- Holds a small motor at the end of a spray lance under a drone; the motor spins a toothed disc that throws droplets.
- Datum: the motor's mounting face, z toward the disc.
- Motor: 40 mm across, 34 mm long, 0.18 kg with its shaft, 0.2 N m at most. Two M3 threads in its face, 17 mm either side of the axis.
- A hose nipple and three leads leave the face inside a 14 mm circle and run up the lance.
- Lance: aluminium tube, 20 mm outside and 17 mm inside, on the motor's axis.
- The disc's teeth begin at z = 41.6, between 28 and 31 mm from the axis.
- Pesticide mist all round, daily washing.
- 60,000 a year.

Mist drifts back from the disc, so the motor wants a skirt as well as a bracket. One moulding does both. Glass-filled nylon is stiff enough to hold the motor square on the lance.

On the lance's side is a socket, 22 mm deep and 20.1 mm across at its foot, opening by 0.2 mm on the radius for the mould's core. That gives about 1,400 mm² to bond, ample for 0.2 N m. The lance stops on a floor 2.4 mm thick with a 15 mm hole for the nipple and leads. The socket is 25.3 mm outside at its foot, which leaves the heads of the two M3 screws free beside it.

The skirt widens from the floor to 54 mm, so it leaves the mould easily and stays clear of the motor. At the foot it is 41 mm across inside, which gives the motor 0.5 mm of play all round: at 40 mm, the motor's own size, a moulding 0.1 mm too small would hold the motor off the floor. That still leaves 2 mm of wall there. It ends at z = 37.6: 3.6 mm past the motor, and 4 mm short of the teeth.

The model, in CadQuery:

```python
"""Atomizer housing. Origin on the lance's end, z down the lance."""

import cadquery as cq

BOND = 0.1  # play in a bonded seat, on the diameter
LANCE_D = 20
ATOMIZER_D = 54
ATOMIZER_H = 40
ATOMIZER_SOCKET = 22
ATOMIZER_WALL = 2.4
ATOMIZER_SCREW = 17
SIDES = (1, -1)

r, seat, w = ATOMIZER_D / 2, (LANCE_D + BOND) / 2, ATOMIZER_WALL
profile = [
    (7.5, 0),
    (seat, 0),
    (seat + 0.2, -ATOMIZER_SOCKET),
    (seat + 2.2, -ATOMIZER_SOCKET),
    (seat + 2.6, 0),
    (r - 6, 0),
    (r - 2, 4),
    (r, ATOMIZER_H),
    (r - w, ATOMIZER_H),
    (r - 2 - w, 5),
    (r - 6.5, w),
    (7.5, w),
]  # the foot clears the motor by 0.5 all round
housing = cq.Workplane("XZ").polyline(profile).close().revolve(360, (0, 0, 0), (0, 1, 0))

screws = (
    cq.Workplane("XY")
    .pushPoints([(k * ATOMIZER_SCREW, 0) for k in SIDES])
    .circle(3.4 / 2)
    .extrude(w)
)

result = housing.cut(screws)
```
